A wheel is needed that presses on the smooth back of a 20 mm wide toothed belt, in a pool robot's wet and gritty drive. It turns on a plastic ball bearing 20 × 32 × 7, whose middle lies in the belt's middle plane and whose inner ring sits on a fixed carrier; the belt runs at 0.13 m/s, bends by 66 degrees round the wheel and carries up to 138 N when the drive stalls. The belt's back should not be bent round less than 38 mm, a neighbouring post leaves room for 44 mm at most, and 120,000 wheels are made a year.

Between the belt's 38 mm and the room's 44 mm I choose 43 mm. The gentler bend spares the cords, and a little air is left to the post. At a stall the belt presses with 2 × 138 × sin 33° = 150 N, right over the bearing, so nothing tilts the wheel.

Acetal runs wet without rust and moulds accurately. Solid between bearing and belt, the wheel would be 5.5 mm thick, which shrinks unevenly and spoils the roundness. It is therefore a rim and a hub of 1.8 mm each, joined by a 2.5 mm web.

The rim is 22.5 mm wide, a little more than the belt, and under the belt it tapers only by its draft. The bearing pushes in against a shoulder and snaps behind a bead 0.35 mm high, which is low enough to strip off the mould's core, so no ring or screw is needed.

The part in FreeCAD (millimetres):

```python
"""Idler. A web joins its rim to the hub, in which the bearing snaps behind a bead.
It turns about z, which counts from the robot's middle plane; the belt's middle plane is at z = 197."""

import FreeCAD as App
import Part
from FreeCAD import Vector

PRESS = 0.08  # the bearing's interference at the shoulder, on the diameter; the shoulder and the bead hold it endways
BEAD = 0.35  # of ring snaps
IDLER_BEARING = (20, 32, 7)
BELT_FROM = 187
BELT_TO = 207
IDLER_R = 21.5
IDLER_WALL = 1.8


def turned(*profile):
    """A solid of revolution about z, from its (r, z) outline."""
    points = [Vector(r, 0, z) for r, z in profile]
    face = Part.Face(Part.makePolygon(points + points[:1]))
    return face.revolve(Vector(0, 0, 0), Vector(0, 0, 1), 360)


def span(half, middle=0):
    return middle - half, middle + half


IDLER_SEAT, IDLER_FACE = span(IDLER_BEARING[2] / 2, (BELT_FROM + BELT_TO) / 2)

seat, rim = (IDLER_BEARING[1] - PRESS) / 2, IDLER_R - IDLER_WALL
hub, web_from, web_to = seat + IDLER_WALL, IDLER_FACE - 0.5, IDLER_FACE + 2
idler = turned((IDLER_R, BELT_TO + 0.5), (rim, BELT_TO + 0.5), (rim - 0.2, web_to), (seat + 0.3, web_to), (seat - BEAD, IDLER_FACE + 0.8), (seat - BEAD, IDLER_FACE + 0.3),
               (seat + 0.07, IDLER_FACE), (seat, IDLER_SEAT), (seat - 1.4, IDLER_SEAT), (seat - 1.5, IDLER_SEAT - 2), (hub - 0.1, IDLER_SEAT - 2), (hub, web_from), (rim - 0.2, web_from),
               (rim, BELT_FROM - 2), (IDLER_R - 0.9, BELT_FROM - 2), (IDLER_R - 0.2, BELT_FROM - 0.5))

result = idler
Part.show(result)
```
